- The floor of a toy robot's foot and the lower bed of its wheel drive. A cover closes the drive from above.
- Datum: the axle's axis at the foot's middle, 15 mm above the ground. All shafts lie at this height.
- Axle: 3 mm steel. Wheels of 30 mm diameter stand 19.3 to 26.8 mm out on each side.
- Gear pins: 2 mm, 20 long, at 12, 24 and 36 mm ahead. Their gear clusters, 18.7 mm across and 7.5 long, begin 7.85, 4 and 0.15 mm from the middle, on the side away from the motor.
- Motor: 20 mm across, 15 over its flats, 25 long, 48 ahead, its front 3.4 mm to one side of the middle.
- Foot shell: an opening 60.4 mm wide, from 77.7 mm ahead to 17.5 behind. Its corners are cut off: in front from 19.2 mm out, 76.7 ahead, to the sides at 60.2 ahead; at the back from 24.2 mm out, 16.2 behind, to the sides at 10.2 behind. Beyond it, a gap from 5.2 to 6.95 mm above the ground can hold the plate.
- Front rollers begin 78 mm ahead.
- Wheel torque 0.05 N m, 0.11 stalled; 5.4 N of weight.
- Dusty floors. 200,000 a year, the same piece for both feet.

Splitting the drive in the plane of its shafts lets the whole train drop in from above, ready meshed. This plate is the lower half: one ABS moulding whose shaft seats all come from one mould, so their distances repeat.

The floor is 2 mm thick and lies 2.5 mm above the ground. A walled chamber holds the gears, with ribs that carry the pins and keep each cluster in its lane. The motor lies on two saddles beside it, its nose and tail in round seats. The chamber's walls hold the axle in 3.2 mm bores, of which this plate has the lower halves. The robot's weight presses the axle up into the cover's halves, and so pulls on the cover's screws. One wheel stands far from the chamber, so an extra bearing rib rises just inside it.

The wheel openings reach 11.6 mm ahead of and behind the axle. At the plate's top the tyre's half chord is √(15² − 10.5²) = 10.7, which leaves 0.9 mm.

Left square, the outer rear corner of each wheel opening would come within 0.64 mm of the plate's cut-off corner, a neck that a drop can crack in a floor 2 mm thick. So that corner of both openings is bevelled by 2 mm: this leaves a neck of 2.05 mm, and still clears the tyre, which is 6 mm wide with edges rounded by 2, by 1.2 mm.

A rail along each side reaches 33.5 mm out and sits in the foot's gap, so the shell holds the drive without screws. Three bosses take the cover's screws.

CAD program (build123d, mm):

```python
"""Sole plate. The origin lies on the ground at the foot's middle, 38 mm ahead of the axle, which is at Y = 38, Z = 15. The toe points to -Y, and Z is up."""

import math
from functools import cache
from itertools import combinations
from build123d import *

WALL = 2
THIN = 1.5  # the drive's front and back walls, saddles and rails
PIN_DRAFT = math.tan(math.radians(0.6))  # walls, ribs, bosses and pockets
CORNER_R = THIN / 2  # inside corners of thin mouldings
FAR = 400
SCREW_L = 8
PILOT_D, PILOT_DEPTH, CLEAR_D = 2.1, 22, 2.9
BOSS_D = 5.4
X, Y, Z = Vector(1, 0, 0), Vector(0, 1, 0), Vector(0, 0, 1)
AXLE_Y = 38
WHEEL_D = 30
SOLE_Z = 2.5
MODULE = 0.5
PINION_TEETH = 12
WHEEL_TEETH = 36
CLUSTER_L = 7.5
STAGE = 3.85
END_PLAY = 0.15
CENTRES = MODULE * (PINION_TEETH + WHEEL_TEETH) / 2
PIN_SEAT_D = 2.05
MOTOR_D = 20
MOTOR_L = 25
MOTOR_NOSE = (6, 1.6)
MOTOR_TAIL = (10, 2)
TAB_WINDOW = (9.3, 1.8)
AXLE_D = 3
AXLE_Z = WHEEL_D / 2
FOOT_PINS, FOOT_MOTOR_Y = [AXLE_Y - k * CENTRES for k in (3, 2, 1)], AXLE_Y - 4 * CENTRES
CHAMBER_X, CHAMBER_Y, CHAMBER_WALL = (-1, 16.5), (-15, 48.2), 2.4
FOOT_GEAR_X = 0.15
WHEEL_X = 19.3
WHEEL_W = 7.5
OPENING_BEVEL = 2  # on the outer rear corner of each wheel opening: it keeps a neck of 2 to the plate's cut-off corner
SOLE = [(0, -39.3), (19, -38.5), (30, -22), (30, 48), (24, 54), (0, 55.1)]
SOLE_LEVELS, SOLE_HALF = (SOLE_Z, SOLE_Z + WALL), SOLE[2][0]  # flush with the foot: only the wheels stand below it
RAIL_X, RAIL_Y, RAIL_Z = 33.5, (-15, 40), (5.3, 6.8)
COVER_SCREWS = [(-10, 31, AXLE_Z), (24, 14, AXLE_Z), (24, -8, AXLE_Z)]


def fused(shapes):
    first, *rest = shapes
    return Compound((first.fuse(*rest) if rest else first).solids())


def less(shape, *tools):
    return Compound(shape.cut(*tools).solids())


def cut(*tools):
    add(list(tools), mode=Mode.SUBTRACT)


def both(shapes):
    """Left-hand shapes and their mirror images."""
    return [s for shape in shapes for s in (shape, shape.mirror(Plane.YZ))]


def whole(half):
    """The symmetric outline whose left half is given."""
    return [*half, *((-x, z) for x, z in reversed(half) if x)]


def spot(axis, level, u, v):
    """A point at that level on an axis; (u, v) is (y, z) across X, (x, z) across Y and (x, y) across Z."""
    return Vector(level, u, v) if axis.X else Vector(u, level, v) if axis.Y else Vector(u, v, level)


def block(x, y, z):
    (x0, x1), (y0, y1), (z0, z1) = sorted(x), sorted(y), sorted(z)
    return Solid.make_box(x1 - x0, y1 - y0, z1 - z0, Plane((x0, y0, z0)))


def prism(axis, outline, a, b):
    return Solid.extrude(Face(Wire.make_polygon([spot(axis, a, *p) for p in outline])), axis * (b - a))


def rod(axis, at, a, b, d, end_d=None):
    """A cylinder or cone along an axis from level a to b."""
    plane = Plane(spot(axis, a, *at), x_dir=Y if axis.X else X, z_dir=axis * (b - a))
    return Solid.make_cylinder(d / 2, abs(b - a), plane) if end_d in (None, d) else Solid.make_cone(d / 2, end_d / 2, abs(b - a), plane)


def post(axis, at, tip, root, d, draft=PIN_DRAFT):
    """A drafted boss, or core pin, that has diameter d at its tip."""
    return rod(axis, at, tip, root, d, d + 2 * draft * abs(root - tip))


def turned(profile, axis=Z, at=(0, 0)):
    """A profile of (radius, level) turned about an axis."""
    return Solid.revolve(Face(Wire.make_polygon([spot(axis, level, at[0] + r, at[1]) for r, level in profile])), 360, Axis(spot(axis, 0, *at), axis))


@cache
def facet_planes(points):
    planes = {}
    for a, b, c in combinations(points, 3):
        (ux, uy, uz), (vx, vy, vz) = ([q - p for p, q in zip(a, k)] for k in (b, c))
        n = (uy * vz - uz * vy, uz * vx - ux * vz, ux * vy - uy * vx)
        if (size := math.hypot(*n)) > 1e-6:
            for nx, ny, nz in ([way * k / size for k in n] for way in (1, -1)):
                d = nx * a[0] + ny * a[1] + nz * a[2]
                if all(nx * x + ny * y + nz * z < d + 1e-7 for x, y, z in points):
                    planes[round(nx, 6), round(ny, 6), round(nz, 6)] = (Vector(nx, ny, nz), d)
    return list(planes.values())


def faceted(axis, layers, grow=0, twin=False):
    """The convex body over the corners of its layers, with every facet but the first layer moved out by grow. A room (grow < 0) runs past the first layer. twin: symmetric in x."""
    points = tuple(dict.fromkeys(tuple(spot(axis, level, way * u, v)) for level, corners in layers for u, v in corners for way in ((1, -1) if twin else (1,))))
    base = axis * math.copysign(1, layers[0][0] - layers[-1][0])
    planes = [(n, d + (grow if n.dot(base) < 0.999999 else 0.5 * (grow < 0))) for n, d in facet_planes(points)]
    faces = []
    for n, d in planes:
        plane = Plane(n * d, z_dir=n)
        ring = [tuple(plane.origin + plane.x_dir * u + plane.y_dir * v) for u, v in ((-999, -999), (999, -999), (999, 999), (-999, 999))]
        for (mx, my, mz), e in ((tuple(m), e) for m, e in planes if m is not n):
            out = [mx * x + my * y + mz * z - e for x, y, z in ring]
            kept = []
            for p, q, s, t in zip(ring, ring[1:] + ring[:1], out, out[1:] + out[:1]):
                kept += [p] * (s <= 1e-8) + ([tuple(i + (j - i) * s / (s - t) for i, j in zip(p, q))] if min(s, t) < -1e-8 and max(s, t) > 1e-8 else [])
            ring = kept
        ring = [p for p, q in zip(ring, ring[1:] + ring[:1]) if math.dist(p, q) > 1e-6]
        if len(ring) > 2:
            faces.append(Face(Wire.make_polygon(ring)))
    return Solid(Shell(faces)).fix()


def corners(u, v, inset=0):
    (u0, u1), (v0, v1) = sorted(u), sorted(v)
    return [(u0 + inset, v0 + inset), (u1 - inset, v0 + inset), (u1 - inset, v1 - inset), (u0 + inset, v1 - inset)]


def rib(axis, u, v, tip, root, draft=PIN_DRAFT):
    """A drafted block, or pocket, that measures u by v at its tip."""
    return faceted(axis, [(root, corners(u, v, -draft * abs(root - tip))), (tip, corners(u, v))])


def in_plane(edges, axis, level):
    return [edge for edge in edges if all(abs((edge @ t).dot(axis) - level) < 1e-4 for t in (0, 0.5, 1))]


def sharp_edges(shape, hollow=True):
    """The edges at which two faces of a body meet in an inside corner, or else in an outside one."""
    sides, found = {}, []
    for face in shape.faces():
        for edge in face.edges():
            sides.setdefault(edge, []).append(face.normal_at(edge @ 0.5))
    for edge, (a, *others) in sides.items():
        if others and a.dot(others[0]) < 0.9 and shape.solid().is_inside(edge @ 0.5 + (a - others[0]).normalized() * 0.02) == hollow:
            found.append(edge)
    return found


def blunt(shape, axis, mouth, radius=CORNER_R):
    """A body or pocket with its outside corners rounded, but for those of the end that lies at mouth."""
    edges = sharp_edges(shape, hollow=False)
    return shape.solid().fillet(radius, set(edges) - set(in_plane(edges, axis, mouth)))


def coved(*shapes):
    """Bodies joined, with their inside corners rounded."""
    body = fused(shapes).solid()
    return body.fillet(CORNER_R, sharp_edges(body))


def inward(outline, seam=None):
    """For each corner, the move that draws its two sides in by 1. A side that lies on the seam stays."""
    sides = list(zip(outline, outline[1:] + outline[:1]))
    turn = math.copysign(1, sum(p[0] * q[1] - p[1] * q[0] for p, q in sides))
    normals = [(turn * (p[1] - q[1]) / math.dist(p, q), turn * (q[0] - p[0]) / math.dist(p, q), not p[0] == q[0] == seam) for p, q in sides]
    moves = []
    for (a, b, s), (c, d, t) in zip(normals[-1:] + normals, normals):
        u, v = ((s * d - t * b) / (a * d - b * c), (t * a - s * c) / (a * d - b * c)) if abs(a * d - b * c) > 1e-6 else (a * s, b * s)
        moves.append(tuple(k / max(math.hypot(u, v) / 2, 1) for k in (u, v)))
    return moves


def inset(outline, by):
    return [(u + by * du, v + by * dv) for (u, v), (du, dv) in zip(outline, inward(outline))]


def pilots(axis, side, screws, room=None, depth=SCREW_L):
    """Pilot holes with a lead-in, cored down to the wall of a room if one is given."""
    holes = []
    for *at, level in screws:
        mouth = spot(axis, level, *at)
        walls = [(p - mouth).dot(axis * -side) for p, _ in room.find_intersection_points(Axis(mouth, axis * -side))] if room else [depth + 1]
        deep = min(max(max(walls) - 1, SCREW_L - 1), PILOT_DEPTH)
        holes.append(turned([(0, level + side), (CLEAR_D / 2, level + side), (CLEAR_D / 2, level), (PILOT_D / 2, level - side * 0.5), (PILOT_D / 2 - PIN_DRAFT * deep, level - side * deep), (0, level - side * deep)], axis, at))
    return holes


MOTOR_FACE_X = CHAMBER_X[0] - CHAMBER_WALL


def drive_walls(way, grow=0):
    """The gear chamber and the motor's cradle below (way -1) or above the shafts: outside, or with grow = -1 the two pockets."""
    (x0, x1), (y0, y1) = CHAMBER_X, CHAMBER_Y
    motor_x, motor_y = (MOTOR_FACE_X - MOTOR_L - 0.15, MOTOR_FACE_X + 0.05), (FOOT_MOTOR_Y - MOTOR_D / 2 - 0.1, FOOT_MOTOR_Y + MOTOR_D / 2 + 0.1)
    if grow:
        return [rib(Z, CHAMBER_X, CHAMBER_Y, SOLE_LEVELS[1] if way < 0 else AXLE_Z + 10.2, AXLE_Z - way), rib(Z, motor_x, motor_y, SOLE_LEVELS[1] if way < 0 else AXLE_Z + 7.55, AXLE_Z - way)]
    ends = lambda roof: (AXLE_Z, SOLE_LEVELS[1] - 0.5) if way < 0 else (AXLE_Z + roof + THIN, AXLE_Z)
    return [rib(Z, (x0 - CHAMBER_WALL, x1 + CHAMBER_WALL), (y0 - THIN, y1 + THIN), *ends(10.2)), rib(Z, (motor_x[0] - 1.3, x0 - 0.5), (motor_y[0] - THIN, motor_y[1] + THIN), *ends(7.55))]


def drive_rooms(way):
    """The two pockets with their corners rounded, but for those in which the ends of the motor seat."""
    chamber, cradle = drive_walls(way, -1)
    if way < 0:  # the motor lies on two saddles
        cradle = less(cradle, *(rib(Z, (x, x + THIN), (FOOT_MOTOR_Y - 12, FOOT_MOTOR_Y + 12), AXLE_Z - 7.55, 0) for x in (MOTOR_FACE_X - 7, MOTOR_FACE_X - 20))).solid()
    edges = in_plane(cradle.edges(), Z, SOLE_LEVELS[1]) if way < 0 else cradle.edges().filter_by(Axis.X).group_by(Axis.Z)[-1]
    return [blunt(less(chamber, *gear_ribs(way)), Z, AXLE_Z - way), cradle.fillet(CORNER_R, edges)]


def gear_ribs(way):
    """Ribs that carry the pins and keep each cluster in its place."""
    starts = [FOOT_GEAR_X + k * STAGE for k in range(3)]
    return [rib(Z, span, (y - 2.05, y + 2.05), AXLE_Z, AXLE_Z + way * 13) for y, x in zip(FOOT_PINS, starts) for span in ((CHAMBER_X[0] - 1, x - END_PLAY), (x + CLUSTER_L + END_PLAY, CHAMBER_X[1] + 1))]


def shaft_seats():
    middle = sum(CHAMBER_X) / 2
    return [*(rod(X, (y, AXLE_Z), middle - 10.15, middle + 10.15, PIN_SEAT_D) for y in FOOT_PINS), rod(X, (AXLE_Y, AXLE_Z), -20, 20, AXLE_D + 0.2),
            rod(X, (FOOT_MOTOR_Y, AXLE_Z), MOTOR_FACE_X - 1, CHAMBER_X[0] + 0.5, MOTOR_NOSE[0] + 0.1), rod(X, (FOOT_MOTOR_Y, AXLE_Z), MOTOR_FACE_X - MOTOR_L + 1, -31, MOTOR_TAIL[0] + 0.1),
            block((MOTOR_FACE_X - MOTOR_L + 1, -31), (FOOT_MOTOR_Y - TAB_WINDOW[0], FOOT_MOTOR_Y + TAB_WINDOW[0]), (AXLE_Z - TAB_WINDOW[1], AXLE_Z + TAB_WINDOW[1]))]  # the window for the motor's tabs


@cache
def make_sole_plate():
    x, root = SOLE_HALF, sum(SOLE_LEVELS) / 2
    with BuildPart() as part:
        add(prism(Z, inset(whole(SOLE), -2 * WALL), *SOLE_LEVELS))
        add([*drive_walls(-1), rib(Z, (-WHEEL_X + 1.2, -WHEEL_X + 3.2), (AXLE_Y - 3.5, AXLE_Y + 3.5), AXLE_Z, root), *(post(Z, at, z, root, BOSS_D) for *at, z in COVER_SCREWS)])
        fillet(sharp_edges(part.part), CORNER_R)
        add(prism(Z, whole(SOLE), 0, FAR), mode=Mode.INTERSECT)
        rail = prism(Y, [(x - THIN - 0.1, root), (x, root), (x + 0.05, RAIL_Z[0]), (RAIL_X, RAIL_Z[0]), (RAIL_X, RAIL_Z[1]), (x - THIN, RAIL_Z[1])], *RAIL_Y)
        add(both([coved(rail, block((x - 2 * THIN, x - THIN), RAIL_Y, (root, SOLE_LEVELS[1])))]))
        cut(*drive_rooms(-1))
        cut(*shaft_seats(), *pilots(Z, 1, COVER_SCREWS, depth=10.3))
        inner, outer, front, back = WHEEL_X - 0.2, WHEEL_X + WHEEL_W + 0.7, AXLE_Y - 11.6, AXLE_Y + 11.6
        opening = [(inner, front), (outer, front), (outer, back - OPENING_BEVEL), (outer - OPENING_BEVEL, back), (inner, back)]
        cut(*both([prism(Z, opening, 0, SOLE_LEVELS[1] + 1)]))
    return part.part


result = make_sole_plate()
```
